Stones must not fly out of the front of a mower body, but the crop has to get in, so a yielding curtain hangs there that grass can push back toward the rotor. From the rotor's axis, the flail tips run at 220 mm radius, the hood's upright front face is 352 mm ahead with its lower edge 10 mm below the axis, and a row of seven M10 bolts at 257.5 mm pitch sits 25 mm above it, under a clamping strip 44 mm high; the end plates' inner faces are 1,599 mm apart. The curtain must never touch the flails, even pushed fully back, in wet, sun and stone impact, and 120 are needed a year.

The lower it hangs, the more it stops, and the flails set the limit. Pushed fully back, the flap folds round the hood's lower edge and points at the rotor. That edge is 352 − 220 = 132 mm from the flail circle. The flap hangs 123 mm below it, so about 9 mm stays free. This gives a total height of 180 mm.

It is cut from 6 mm rubber sheet, which bends with the crop and springs back. At 1,591 mm long it has 4 mm of play at each end plate.

Seven 11 mm holes match the bolt row. The top edge is 22 mm above them, level with the clamping strip, and the outer holes are 23 mm from the ends, so the bolts do not tear out.

The model, in CadQuery:

```python
"""Wing front flap. Origin in the middle of the bolt row, 25 above the rotor's axis, and of the thickness; y is up."""

import cadquery as cq

WING_LONG = 1615
REAR_LONG = 2220
END_T = 8
FLAP_T = 6
STRIP_HIGH = 44
FRONT_FLAP_HIGH = 180  # as long as it can be and still swing clear of the flails when the crop pushes it back
FLAP_BOLTS = {WING_LONG: 7, REAR_LONG: 8}


def spaced(half, count):
    return [half * (2 * i / (count - 1) - 1) for i in range(count)]


def flap_bolts(long):
    return spaced(long / 2 - 35, FLAP_BOLTS[long])


long = WING_LONG
thick = FLAP_T
high = FRONT_FLAP_HIGH

result = (
    cq.Workplane("XY")
    .box(long - 2 * END_T - 8, high, thick)
    .edges("|Z")
    .fillet(3)
    .translate((0, (STRIP_HIGH - high) / 2, 0))
    .faces(">Z")
    .workplane(origin=(0, 0, 0))
    .pushPoints([(x, 0) for x in flap_bolts(long)])
    .hole(11)
)
```
